A control box of about 3 kg has to sit on a walker's front rail; design the support between them.

Take the centre of the box's underside as datum, x across the machine, y to the rear, z up. The box is 276 mm long in x and 150 mm deep in y. It has M5 nuts in its floor at (-50, -48), (0, -48), (50, -48), (-86, 38) and (86, 38), and is screwed on from below. The rail is a 28 mm round steel tube along x, its axis at y = -28, z = -23. It will be powder coated together with your support.

The support should not show beyond the box in plan. A hex key must reach all five screws with the rail in place. Make 300 a year.

Only 9 mm separate the box from the top of the rail, and the load is light, so a folded sheet is enough: 2 mm S235, laser cut and bent to a shallow channel, 206 mm wide and 112 mm deep. It stays inside the box's outline on all sides.

Its two flanges point down and carry a 28 mm round cut-out each, cut with the blank. They sit on the rail like saddles, which sets the height and gives a weld on each flange. The flat top stands 7 mm above the rail, room for the screw heads.

Five 5.5 mm holes match the box. The front row's axes lie 6 mm in front of the rail's skin, so a key passes straight up. The box's middle is 28 mm behind the rail: 30 N × 28 mm is under 1 N m, which turns the support about the rail. The two welds take it at the rail's 14 mm radius, about 30 N each, and hold it easily.

The part in CadQuery (millimetres):

```python
"""Box shelf. Its top is at z = 0, under the middle of the control box; its flanges sit on the front rail."""

import cadquery as cq

CLEAR = {3: 3.4, 4: 4.5, 5: 5.5, 6: 6.6, 8: 8.5, 10: 10.5}  # clearance holes
TUBE = 28
FRONT_RAIL_Y, FRONT_RAIL_Z = -118, 865
SHELF_WIDTH, SHELF_FRONT, SHELF_BACK, SHELF_T = 206, -152, -40, 2
BOX_Y, BOX_Z = -90, 888
BOX_SCREWS = [(-50, -48), (0, -48), (50, -48), (-86, 38), (86, 38)]

rail = FRONT_RAIL_Z - BOX_Z
depth, height = SHELF_BACK - SHELF_FRONT, -(rail + 2)
base = cq.Workplane("XY", origin=(0, SHELF_FRONT - BOX_Y, rail + 2))

# The space between the flanges, with the radii inside the bends
inside = (
    base.box(SHELF_WIDTH - 2 * SHELF_T, depth, height - SHELF_T, centered=(True, False, False))
    .edges("|Y and >Z")
    .fillet(SHELF_T)
)
shelf = (
    base.box(SHELF_WIDTH, depth, height, centered=(True, False, False))
    .edges("|Y and >Z")
    .fillet(2 * SHELF_T)
    .cut(inside)
)

# Copes for the front rail
cope = (
    cq.Workplane("YZ", origin=(0, FRONT_RAIL_Y - BOX_Y, rail))
    .circle(TUBE / 2)
    .extrude(SHELF_WIDTH, both=True)
)

# Screw holes for the control box
screws = (
    cq.Workplane("XY")
    .pushPoints(BOX_SCREWS)
    .circle(CLEAR[5] / 2)
    .extrude(2 * SHELF_T, both=True)
)

result = shelf.cut(cope).cut(screws)
```
